- The robot's plastic chest shell is held at its top by this piece, which is also the visible collar under the turning head.
- Datum: the neck axis, at the flat top of the chest shell. The shell is 4 mm thick there, with a steel backing sheet 2 mm thick under it.
- Four fixed posts with M4 threads end under the backing. They stand 46 mm from the axis, at 62° and 135° to each side of straight ahead.
- A 15 mm spindle turns on the axis.
- The head's base plate turns 45° each way, with its underside 6 mm above the datum. Its outline is a 170 × 128 mm slot shape with round ends, and the two should line up when the head looks ahead.
- Load: a 150 N shove at the shoulders, 51 mm below the datum.
- Painted like the body. 300 a year.

Only 6 mm lies between the chest and the turning head, and the screws have to fit in it as well. I use a 4 mm plate, which leaves a 2 mm gap under the head. The four M4 screws are countersunk so that nothing stands up into that gap.

The plate clamps the shell's top against the backing, over a wide area instead of under four screw heads. The shove shares out to about 150 / 4 = 38 N across each screw, before friction helps. From the front or back, its 51 mm lever adds about 71 N of pull on each of two screws.

Its outline is the same 170 × 128 mm slot shape as the head's plate, so the two read as one collar when the head looks ahead. The 22 mm hole leaves 3.5 mm all round the spindle.

It is laser cut from 5052 aluminium. The screw holes are drilled and countersunk in a jig, and the plate is painted with the shells.

CAD program (build123d, mm):

```python
"""Collar plate."""

import math
from build123d import *

CLEAR = {3: 3.4, 4: 4.5, 5: 5.5, 6: 6.6}
SINK_D = 9.2  # for M4 to ISO 10642
PLATE_T = 4
NECK_POST_R = 46
NECK = (170, 128)
NECK_POSTS = [(NECK_POST_R * math.sin(math.radians(a)), -NECK_POST_R * math.cos(math.radians(a))) for a in (62, 135, -135, -62)]
COLLAR_HOLE = 22

with BuildPart() as plate:
    with BuildSketch():
        SlotOverall(*NECK)
        Circle(COLLAR_HOLE / 2, mode=Mode.SUBTRACT)
    extrude(amount=PLATE_T)
    with Locations([(x, y, PLATE_T) for x, y in NECK_POSTS]):
        CounterSinkHole(CLEAR[4] / 2, SINK_D / 2, counter_sink_angle=90)

result = plate.part
```
